Design the fixed axle for the idler gear in an electric actuator. It stands in a zinc plate and also locates the bracket of the position sensor. Measure back from the plate's front face, which the motor covers.

- 0 to 14.7 mm: the plate's bore, 7.97 mm
- 15 to 23 mm: the gear's needle bearing, for an 8 mm axle, without an inner ring
- 23.5 to 30.5 mm: the gear's bore narrows to 4.5 mm; from 25.5 mm on, it lies under a small pinion, 8.75 mm at the tooth roots
- 38.5 to 40.5 mm: the bracket, with a 4.05 mm hole

The gear goes on from the rear. It must not rub on the plate or wander off the axle. It turns at about 480 rpm. The worst load comes from hand winding: two tooth forces of 3.5 Nm / 7.5 mm / cos 20° = 497 N, so at most 1 kN, in the middle of the bearing. The space is greased, at -40 to +85 °C. Yearly need: 20,000.

The needles run directly on the pin, so it needs a hard surface. I turn it from 16MnCr5, case-harden it to at least 58 HRC, and then grind the 8 mm length to h6 and Ra 0.2: hardening warps the pin, and a turned surface is too rough for needles.

The pin is 42 mm long. Its front part is 8 mm across and pressed into the plate with 0.03 mm of interference, flush with the front face because the motor lies against it. I also bond it in, because zinc creeps at 85 °C and the press fit slackens. The load acts 4.3 mm outside the plate, so bending gives 1000 x 4.3 / 50.3 = 86 MPa.

Behind the bearing the pin steps down to 4 mm. At 8 mm it would leave the small pinion less than 0.4 mm of wall under its teeth.

The step, at 23.3 mm, stops the gear after 0.2 mm of forward float, before it reaches the plate 0.3 mm away. A groove of 3.2 x 0.8 mm just behind the gear takes a retaining clip, which stops it the other way.

The tail passes through the bracket and ends in a 1 mm long taper that finds the hole.

CAD program (CadQuery, mm):

```python
"""Idler pin. It is pressed in flush with the plate's motor face; its tail locates the potentiometer's bracket.

Z points forward along the pin. The plate's front face, from which the brief measures back, is at z = 21."""

import cadquery as cq

X_PLATE = 21
X_OUTPUT = -2
X_IDLER = -9.5
IDLER_PIN = 8
PIN_TAIL = 4
X_PIN_TAIL = -21
CLIP_GROOVE = (3.2, 0.8)
X_CLIP = X_IDLER - 0.2 - CLIP_GROOVE[1]


def turned(profile):
    """A profile of (diameter, z), revolved."""
    points = [(d / 2, z) for d, z in profile]
    return cq.Workplane("XZ").polyline(points).close().revolve(360, (0, 0), (0, 1))


def ring(bore, d, length):
    return cq.Workplane("XY").circle(d / 2).circle(bore / 2).extrude(length)


PIN_PROFILE = [(PIN_TAIL - 1, X_PIN_TAIL), (PIN_TAIL, X_PIN_TAIL + 1), (PIN_TAIL, X_OUTPUT - 0.3), (IDLER_PIN - 0.6, X_OUTPUT - 0.3),
               (IDLER_PIN, X_OUTPUT + 0.5), (IDLER_PIN, X_PLATE - 1), (IDLER_PIN - 0.6, X_PLATE)]

part = turned([(0, X_PIN_TAIL), *PIN_PROFILE, (0, X_PLATE)])
part = part.cut(ring(CLIP_GROOVE[0], IDLER_PIN, CLIP_GROOVE[1]).translate((0, 0, X_CLIP)))

result = part
```
